- Covers a free-turning bladed rotor at the end of a microwave hood, and keeps the microwaves in above it.
- Datum: the rotor's axis, at mid length. Blade tips run at 95 radius.
- Two end plates stand 1,240 apart. Their sloping edge passes 109 from the axis on the outer, upper side.
- The hood's deck, 3 thick with its underside 42 above the axis, ends 96 from the axis on the inner side.
- A contact brush with a back of 102 outside radius is held at 60° above the outer horizontal by four M5 screws, 140 and 420 to each side of mid length. Its threads may lie 1 off along the rotor.
- Soil must pass freely below.
- Steam, wet soil and stones. Eight a year.

What closes the hood here is an unbroken metal skin from the deck to the outside of the rotor. I take 3 mm 304: it resists steam and wet soil, and it welds to a deck of the same thickness.

The inside radius is 102, to seat the brush and leave 7 mm over the blades. The outside, at 105, stays 4 within the end plates' sloping edge. The arc runs from 5° below the horizontal on the outer side, over the top, to 160°. There it passes the deck's edge and ends 6 below its underside, so the seam has metal on both sides. Below, the rotor is open to the soil.

The blank is laser-cut and then rolled, 1,240 long to fit between the end plates. The brush's screw holes are cut in the flat as 5.5 x 7.5 slots, long way along the rotor, to take up the stray threads.

The model, in FreeCAD:

```python
"""Rotor shroud."""

import math
import FreeCAD as App
import Part
from FreeCAD import Vector

ZP = Vector(0, 0, 1)
CLEAR = {3: 3.4, 4: 4.5, 5: 5.5, 6: 6.6, 8: 9, 10: 11, 12: 13.5, 16: 17.5, 20: 21}  # clearance holes
HOOD_Y = 620
HOOD_T = 3
ROTOR_R = 95
SHROUD_R, SHROUD_ARC = ROTOR_R + 7, (-5, 160)
BRUSH_ARC, BRUSH_YS = (25, 95), (-420, -140, 140, 420)  # wider than the blades' pitch, so one blade always lies in it
BRUSH_FLOAT = 1  # the brush's screws stand in slots, and may lie so far off their places each way


def polar(d, count, start=0):
    """Points on a bolt circle."""
    return [(d / 2 * math.cos(a), d / 2 * math.sin(a)) for a in (math.radians(start + 360 * k / count) for k in range(count))]


BRUSH_WAY = Vector(*polar(2, 1, sum(BRUSH_ARC) / 2)[0], 0)
BRUSH_SEAT = BRUSH_WAY * (SHROUD_R + HOOD_T)
BRUSH_SCREWS = [BRUSH_SEAT + ZP * y for y in BRUSH_YS]


def rotor_shell(inside, outside, arc, half):
    """A shell about the rotor's axis, Z."""
    u, v = polar(2, 1, arc[0])[0]
    corners = [(inside, -half), (outside, -half), (outside, half), (inside, half), (inside, -half)]
    profile = Part.Face(Part.makePolygon([Vector(r * u, r * v, z) for r, z in corners]))
    return profile.revolve(Vector(0, 0, 0), ZP, arc[1] - arc[0])


def slot(centre, reach, d, depth):
    """A slot along Z, sunk from the brush's seat towards the rotor's axis."""
    side = BRUSH_WAY.cross(ZP) * (d / 2)
    along = ZP * reach
    tip = ZP * (reach + d / 2)
    a, b = centre + side - along, centre + side + along
    c, e = centre - side + along, centre - side - along
    wire = Part.Wire([
        Part.LineSegment(a, b).toShape(),
        Part.Arc(b, centre + tip, c).toShape(),
        Part.LineSegment(c, e).toShape(),
        Part.Arc(e, centre - tip, a).toShape(),
    ])
    return Part.Face(wire).extrude(BRUSH_WAY * -depth)


part = rotor_shell(SHROUD_R, SHROUD_R + HOOD_T, SHROUD_ARC, HOOD_Y)
for screw in BRUSH_SCREWS:
    part = part.cut(slot(screw, BRUSH_FLOAT, CLEAR[5], 2 * HOOD_T))

result = part
Part.show(result)
```
